This ring clamps the slew brake's disc on a fixed neck and holds the seal under the turning column. Take the disc's top face as zero. The disc is 8 mm thick and has six 9 mm holes on a 100 mm circle; below it the neck has M8 threads, 18 mm deep, in line with them. An 80 mm spindle stands in the middle. The column's flat underside turns 16 mm above zero, and nothing may touch it but the seal: a V-ring for a 118 mm seat, 6.5 mm in section and 8 mm high when fitted, whose lip points up. The brake puts 350 N m into the disc. A caliper reaches in to 196 mm diameter. The shop is dusty. We need 60 a year.

The seal sets the heights. It is 8 mm high and must reach a face at 16, so its groove's floor lies at 8 mm. The collar is 14 mm thick, which leaves a 2 mm gap under the column. The groove runs from the 118 mm seat out to 138 mm, and a 6 mm rim outside it shields the lip from dust.

The screws' heads must not meet the column, so six 15 mm counterbores, 8.5 mm deep, sink M8 cap heads and leave 5.5 mm of steel under them. They fit closely: 2 mm remains to the 81 mm bore and 1.5 mm to the seal's seat. At 50 mm radius the brake's 350 N m is 7 kN, or 1.2 kN per screw, which clamping friction carries.

S235 is enough. The ring is turned from a slice of thick tube, which wastes less than bar; the groove is turned too, and the holes are drilled and counterbored. At 150 mm across it stays clear of the caliper.

The model, in CadQuery:

```python
"""Disc collar."""

import cadquery as cq

COLLAR_D, COLLAR_T, COLLAR_PCD = 150, 14, 100
SPINDLE_D = 80
SLEW_SEAL, SEAL_GROOVE = (118, 6.5, 8), (138, 6)  # V-ring VL-120: its seat's diameter, section and fitted height; its groove's diameter and depth
CLEAR = {4: 4.5, 5: 5.5, 6: 6.6, 8: 9, 10: 11, 12: 13.5, 16: 17.5}
COUNTERBORE = {6: (11, 6.5), 8: (15, 8.5)}

seat, rim = SLEW_SEAL[0] / 2, SEAL_GROOVE[0] / 2

result = (
    cq.Workplane("XY")
    .circle(COLLAR_D / 2)
    .circle((SPINDLE_D + 1) / 2)
    .extrude(COLLAR_T)
    .copyWorkplane(cq.Workplane("XY", origin=(0, 0, COLLAR_T)))
    .circle(rim)
    .circle(seat)
    .cutBlind(-SEAL_GROOVE[1])  # holds the slew seal
    .copyWorkplane(cq.Workplane("XY", origin=(0, 0, COLLAR_T)))
    .polarArray(COLLAR_PCD / 2, 0, 360, 6)
    .cboreHole(CLEAR[8], *COUNTERBORE[8])
)
```
